Turning this dial sets the thickness on a pasta machine. It rides on a 6.94 mm shaft with flats 5.2 mm apart. The flats run 11 mm outward from a shoulder, the datum, where the dial's back rests. A 20 mm washer ends them.

A fixed 3 mm pin, 15 mm from the shaft's axis, stands 3.3 mm past the datum. It must lock nine positions 18° apart, the first 96° from the flats' direction, all counted counterclockwise as seen from the front, and stop the turn at both ends, even with the dial pulled. The setting is read at a mark on the machine's cover, 24 mm from the shaft's axis and in line with the pin. A spring of 13 mm outside diameter, 19 mm free length and 1.1 N/mm must be 9 mm long at rest against the washer. Freeing the dial may take 20 N.

A domed cap, 42.07 mm across and 6 mm deep inside, closes the front and must clear the shaft's end at 19.2 mm. Hands are floury. Yearly need: 100,000.

Holes, groove, boss and finger grips all in one piece call for a zinc die casting, chromed.

The spring's seat is 2 mm from the back, which gives the 9 mm length and 11 N at rest. The boss ends at 8.8 mm, so it meets the washer after 2.2 mm of pull, at about 13 N.

Nine 3.2 mm holes open from an arc groove 1.7 mm deep. At rest the pin stands 1.6 mm into a hole. Pulled, it is free by 0.6 mm but still 1.1 mm deep in the groove, whose ends stop the turn.

The body widens from 39.5 to 45 mm, and eight scallops let floury fingers pull from behind the rim. Ticks on the rim mark the settings. The cap's seat, 42 mm wide and 2.8 mm deep, is bored after plating, because chrome builds up unevenly at a rim. A 5 mm notch lets a blade pry the cap out.

The model, in CadQuery:

```python
"""Dial."""

import math

import cadquery as cq

JOURNAL_HOLE = 7
DIAL_NECK = 39.5
DIAL_D = 45
DIAL_WALL = 1.5
DIAL_CONE = (5.5, 11.5)
DIAL_H = 16.5
CAP_D = DIAL_D - 2 * DIAL_WALL
CAP_SEAT = 2.8
SCALLOPS, SCALLOP_R, SCALLOP_Z = 8, 12, 5.2
PRY_W, PRY_DEPTH = 5, CAP_SEAT + 1  # a notch lets a blade under the cap
SETTINGS, INDEX_STEP, INDEX_R, INDEX_HOLE, GROOVE_DEPTH = 9, 18, 15, 3.2, 1.7
DIAL_FLOOR, INDEX_FLOOR, BOSS_D, FLATS_AF, FLATS_L, PULL = 2, 3.3, 10.2, 5.2, 11, 2.2
DIAL_TURN = (SETTINGS - 1) * INDEX_STEP
THINNEST = 6  # degrees past square to the flats, where the first hole lies


def turned(points):
    """A body of revolution about Z, from (radius, height) corners."""
    return cq.Workplane("XZ").polyline(points).close().revolve(360, (0, 0, 0), (0, 1, 0))


def polar(radius, angle, along=0):
    """The point at a radius and an angle, moved along the tangent."""
    a = math.radians(angle)
    return (radius * math.cos(a) - along * math.sin(a), radius * math.sin(a) + along * math.cos(a))


seat_d = CAP_D

neck, rim, (low, high), seat = DIAL_NECK / 2, DIAL_D / 2, DIAL_CONE, DIAL_H - CAP_SEAT
boss, top, first = BOSS_D / 2, FLATS_L - PULL, 90 + THINNEST
dial = turned([(0, 0), (neck - 0.6, 0), (neck - 0.15, 0.5), (neck, low), (rim - 0.15, high), (rim, DIAL_H), (seat_d / 2, DIAL_H),
               (seat_d / 2, seat), (CAP_D / 2 - 0.6, seat), (CAP_D / 2 - 0.7, high), (neck - 2, low), (neck - 2.1, INDEX_FLOOR),
               (INDEX_R - 3.5, INDEX_FLOOR), (INDEX_R - 5, DIAL_FLOOR), (boss + 0.2, DIAL_FLOOR), (boss - 0.1, top), (0, top)])

# slides on the shaft's flats
flats = cq.Workplane().rect(DIAL_D, FLATS_AF + 0.2).extrude(top, taper=-0.6)
bore = cq.Workplane().circle(JOURNAL_HOLE / 2 + 0.08).extrude(top, taper=-0.6).intersect(flats)
dial = dial.cut(bore)

# the pin's tip stays in this groove, whose ends stop the dial
half, last, middle = (INDEX_HOLE + 0.05) / 2, first + DIAL_TURN, first + DIAL_TURN / 2
groove = (
    cq.Workplane()
    .moveTo(*polar(INDEX_R + half, first))
    .threePointArc(polar(INDEX_R + half, middle), polar(INDEX_R + half, last))
    .threePointArc(polar(INDEX_R, last, half), polar(INDEX_R - half, last))
    .threePointArc(polar(INDEX_R - half, middle), polar(INDEX_R - half, first))
    .threePointArc(polar(INDEX_R, first, -half), polar(INDEX_R + half, first))
    .close()
    .extrude(GROOVE_DEPTH)
)
dial = dial.cut(groove)
holes = cq.Workplane().polarArray(INDEX_R, first, DIAL_TURN, SETTINGS).circle(INDEX_HOLE / 2).extrude(DIAL_H)
dial = dial.cut(holes)

# a tick for each setting
tick_h = DIAL_H - low
tick_foot = 0.7 + 2 * tick_h * math.tan(math.radians(1.5))
tick = (
    cq.Workplane(origin=(rim + 0.1, 0, low))
    .polygon(4, tick_foot * math.sqrt(2))
    .workplane(offset=tick_h)
    .polygon(4, 0.7 * math.sqrt(2))
    .loft(ruled=True)
)
for i in range(SETTINGS):
    dial = dial.cut(tick.rotate((0, 0, 0), (0, 0, 1), first + i * INDEX_STEP))

# finger scallops
scallop = (
    cq.Workplane("XZ", origin=(neck + SCALLOP_R + 0.1, 0, SCALLOP_Z))
    .circle(SCALLOP_R)
    .extrude(DIAL_D / 4, both=True)
)
for i in range(SCALLOPS):
    dial = dial.cut(scallop.rotate((0, 0, 0), (0, 0, 1), THINNEST + i * 360 / SCALLOPS))

pry = cq.Workplane(origin=(0, -CAP_D / 2, DIAL_H)).rect(PRY_W, PRY_W).extrude(-PRY_DEPTH, taper=5)
dial = dial.cut(pry)

result = dial
```
